We need the bone of a robotic finger's end segment, 50 mm long over its nylon tip. It hinges on a 3 mm pin in two bronze bushes, 4.5 mm outside and 3.9 mm long, between ears 10.3 mm apart. A link 2.5 mm thick bends it by a 2 mm pin that lies 4 mm ahead of the hinge and 5 mm below. A return spring, 6 mm outside and 5.3 mm long, sits round the hinge in the middle. The thumb presses the fingertip with 31 N, 42 mm from the hinge, which puts about 200 N on the link. The nylon tip must be held firmly and stay slim, about 14 mm wide. Each hand takes two, so 300 a year.

Hinge, link pin and tip all meet within 10 mm, which makes this a solid part: 7075, milled and anodised.

The head is 10 mm wide, with a 4.5 mm bore for the bushes. A 3 mm slot takes the link. Above it the slot widens to 5.4 mm for the spring, so the cheeks keep 3.5 mm each at the link's pin, where 200 N makes only 14 MPa in the holes.

Forward of the head a tang, 5 mm wide and 4.2 mm high, reaches into the nylon. At its root 31 N acts on a lever of 32 mm: 992 / (5 × 4.2² / 6) = 67 MPa before any notch effect. Fillets of 1.5 mm at the sides limit that effect; I estimate a peak of 160 MPa there. Two 2 mm cross pins, 12 and 33 mm from the hinge, hold the tip. Set 21 mm apart, they take the fingertip's bending as a couple.

The part in CadQuery (millimetres):

```python
"""Outer finger link."""

import math
import cadquery as cq

LEAD_IN = 0.3
HEEL = (4, -5)  # the link's pin (x, z), from the hinge
SLOT_WIDE = 3
PIN_D = 2
BUSH_D = 4.5
HINGE_HALF = 5  # half width of the head
HEAD_R, HEAD_END, HEEL_R, SPRING_GAP = 4.2, 9.5, 2.6, 5.4
TANG_HALF, TANG_Z, FIRST_PIN, LAST_PIN = 2.5, (-1.9, 2.3), 12, 17  # the last pin is measured from the tip
TANG_FILLET = 1.5
TANG_BLEND = 2.1


def polar(r, degrees, about=(0, 0)):
    return about[0] + r * math.cos(math.radians(degrees)), about[1] + r * math.sin(math.radians(degrees))


def outline(discs, plane="XY"):
    """The closed wire that a taut band makes anticlockwise round discs (x, y, r); it passes a negative radius on its other side, and a radius of 0 is a corner."""
    normals = [
        math.degrees(math.atan2(b[1] - a[1], b[0] - a[0]) - math.acos((a[2] - b[2]) / math.dist(a[:2], b[:2])))
        for a, b in zip(discs, discs[1:] + discs[:1])
    ]
    wire = cq.Workplane(plane).moveTo(*polar(discs[0][2], normals[-1], discs[0]))
    for k, (x, y, r) in enumerate(discs):
        came, goes = normals[k - 1], normals[k]
        turn = (goes - came) % 360 if r > 0 else -((came - goes) % 360)
        if r:
            wire = wire.threePointArc(polar(r, came + turn / 2, (x, y)), polar(r, goes, (x, y)))
        if k < len(discs) - 1:
            after = discs[k + 1]
            wire = wire.lineTo(*polar(after[2], goes, after))
    return wire.close()


def oblong(x0, x1, y0, y1, r, z0=-10, z1=10):
    """A block with upright corners of radius r."""
    return (
        cq.Workplane("XY", origin=(x0, y0, z0))
        .box(x1 - x0, y1 - y0, z1 - z0, centered=False)
        .edges("|Z")
        .fillet(r)
    )


def cross_pins(length):
    return [(x, sum(TANG_Z) / 2) for x in (FIRST_PIN, length - LAST_PIN)]


FORK_END, SPRING_FLOOR = 7.2, -3.2
length = 50

end, blend = length - LAST_PIN + 2.2, (HEAD_END + TANG_BLEND / 2, TANG_Z[0] - TANG_BLEND, -TANG_BLEND)
link = outline(
    [
        (0, 0, HEAD_R),
        (*HEEL, HEEL_R),
        blend,
        (end - 1, TANG_Z[0] + 1, 1),
        (end - 1, TANG_Z[1] - 1, 1),
        (HEAD_END, TANG_Z[1], 0),
    ],
    "XZ",
).extrude(HINGE_HALF, both=True)

for beside in ((TANG_HALF, 10), (-10, -TANG_HALF)):  # the tang
    link = link.cut(oblong(HEAD_END, length, *beside, TANG_FILLET))
link = link.cut(oblong(-9, FORK_END + 1, -SLOT_WIDE / 2, SLOT_WIDE / 2, 1.3))
link = link.cut(oblong(-9, FORK_END + 1, -SPRING_GAP / 2, SPRING_GAP / 2, 1.3, SPRING_FLOOR, SPRING_FLOOR + 10))

# the holes go in from the +y side; points are (z, x)
head_side = cq.Workplane("ZX", origin=(0, HINGE_HALF, 0))
tang_side = cq.Workplane("ZX", origin=(0, TANG_HALF, 0))
link = (
    link.copyWorkplane(head_side)
    .pushPoints([(0, 0)])
    .cskHole(BUSH_D, BUSH_D + 2 * LEAD_IN, 90, 2 * HINGE_HALF)
    .copyWorkplane(head_side)
    .pushPoints([(HEEL[1], HEEL[0])])
    .hole(PIN_D, 2 * HINGE_HALF)
    .copyWorkplane(tang_side)
    .pushPoints([(z, x) for x, z in cross_pins(length)])
    .hole(PIN_D, 2 * TANG_HALF)
)

result = link
```
